A student drone lands on four feet under a flat circuit board, with its battery slung between them. Design the foot. Datum: the fixing hole's axis at the board's underside, with x pointing outward.

1. The floor is 30 mm below the board.
2. The board is 1.6 mm thick. It has a 2.7 mm fixing hole at the datum and a 3.2 mm hole at x = −5 mm.
3. Moving arms slide over the board, so nothing but a screw head at the fixing hole may rise above its top face.
4. The foot touches the floor at least 8 mm further out than the fixing hole.
5. A hard landing pushes it with 50 N sideways, and it must not turn.
6. All four are the same piece: 6,000 a year.

At 6,000 a year of one shape, a simple mould pays. The leg is PA6-GF30 and parts on its middle plane, with 1° of draft and a side pin for the screw hole.

It slants outward from the board to a toe that reaches x = 14.3 mm. A sideways 50 N there twists it with 50 × 14.3 = 715 N·mm. A 3 mm peg at x = −5 mm stops that: 715 / 5 = 143 N, or 20 MPa in shear. The peg is 1.4 mm high and stays below the board's top face.

A 2.5 × 10 mm thread-forming screw goes 8.4 mm into a 2.1 mm pilot hole, 9.2 mm deep. The leg is 5 mm wide, which leaves 1.45 mm of wall on each side of the pilot.

Recesses from both sides leave a 1.8 mm web, so the walls are more even than in a solid leg and cool more alike.

The part in FreeCAD (millimetres):

```python
"""Leg."""

import math
import FreeCAD as App
import Part
from FreeCAD import Vector

LEG_H = 30
ROUND = "round"
LEG_W = 5
LEG_SIDE = [(-8, 1, 0), (8.5, -LEG_H, 1), (14.3, -LEG_H, 0.8), (14.3, -27.3, 0.8), (12, -26, 2), (3.2, 1, 0)]  # cut off square at z = 0
LEG_RECESSES = [[(-5, -1.5, 0.7), (-2, -7.1, 0.7), (-2, -1.5, 0.7)],  # behind the screw, for even walls
                [(0, -10.7, 0.7), (9.6, -27.2, 0.7, ROUND), (3.3, -7, 0.7, ROUND), (2.6, -10.7, 1)]]  # before and below it
LEG_WEB, LEG_ROOT_R = 1.8, 0.5
LEG_LEAD = 0.3  # chamfer of peg and pilot
LEG_DRAFT = 1
LEG_PILOT = 2.1
LEG_PILOT_L = 9.2
PEG_X, PEG_D, PEG_H = -5, 3, 1.4  # stands in a 3.2 hole and keeps the leg from turning


def outline(nodes, y, inset=0):
    """A wire of straight lines and tangent arcs through a list of corners and circles, at y and moved in by inset."""
    centres = [Vector(n[0], y, n[1]) for n in nodes]
    radii = [n[2] if ROUND in n else 0 for n in nodes]
    runs = []  # the straight from each node to the next: start, end, direction
    for a, b, ra, rb in zip(centres, centres[1:] + centres[:1], radii, radii[1:] + radii[:1]):
        lean = math.asin(max(-1, min(1, round((ra - rb) / (b - a).Length, 12))))
        way = (b - a).normalize()
        way = way * math.cos(lean) + Vector(-way.z, 0, way.x) * math.sin(lean)
        out = Vector(way.z, 0, -way.x)
        runs.append((a + out * (ra - inset), b + out * (rb - inset), way))
    bends = []  # the arc at each node: start, end, turn
    for node, (_, arrive, way_in), (leave, _, way_out) in zip(nodes, runs[-1:] + runs, runs):
        turn = math.atan2(way_in.x * way_out.z - way_in.z * way_out.x, way_in.dot(way_out))
        back = 0 if ROUND in node else max(node[2], inset) * math.tan(abs(turn) / 2)
        bends.append((arrive - way_in * back, leave + way_out * back, turn))
    edges = []
    for node, (start, end, turn), (onward, _, _), (_, _, way_on) in zip(nodes, bends, bends[1:] + bends[:1], runs):
        if (onward - end).dot(way_on) < -1e-5:
            raise ValueError(f"the radii after {node} overlap")
        chord = end - start
        if chord.Length > 1e-5:
            middle = (start + end) * 0.5 + Vector(chord.z, 0, -chord.x) * (math.tan(turn / 4) / 2)
            edges.append(Part.Arc(start, middle, end).toShape())
        if (onward - end).Length > 1e-5:
            edges.append(Part.LineSegment(end, onward).toShape())
    return Part.Wire(edges)


def drafted(nodes, y, depth):
    """The solid from an outline at y, narrowing along depth."""
    inset = abs(depth) * math.tan(math.radians(LEG_DRAFT))
    return Part.makeLoft([outline(nodes, y), outline(nodes, y + depth, inset)], True, True)


def make_leg_blank():
    """The leg without its screw hole. It parts on y = 0."""
    leg = drafted(LEG_SIDE, 0, -LEG_W / 2)
    leg = leg.cut(Part.makeBox(40, 2 * LEG_W, 10, Vector(-20, -LEG_W, 0)))
    for recess in LEG_RECESSES:
        leg = leg.cut(drafted(recess, -LEG_W / 2, (LEG_W - LEG_WEB) / 2))
    roots = [e for e in leg.Edges if abs(e.CenterOfMass.y + LEG_WEB / 2) < 0.01]
    leg = leg.makeFillet(LEG_ROOT_R, roots)
    leg = leg.fuse(leg.mirror(Vector(0, 0, 0), Vector(0, 1, 0))).removeSplitter()
    leg = leg.fuse(Part.makeCylinder(PEG_D / 2, PEG_H, Vector(PEG_X, 0, 0))).removeSplitter()
    return leg.makeChamfer(LEG_LEAD, [e for e in leg.Edges if e.CenterOfMass.z > PEG_H - 0.01])


pilot = Part.makeCylinder(LEG_PILOT / 2, LEG_PILOT_L, Vector(0, 0, -LEG_PILOT_L))
lead = Part.makeCone(LEG_PILOT / 2, LEG_PILOT / 2 + LEG_LEAD, LEG_LEAD, Vector(0, 0, -LEG_LEAD))

result = make_leg_blank().cut(pilot.fuse(lead))
Part.show(result)
```
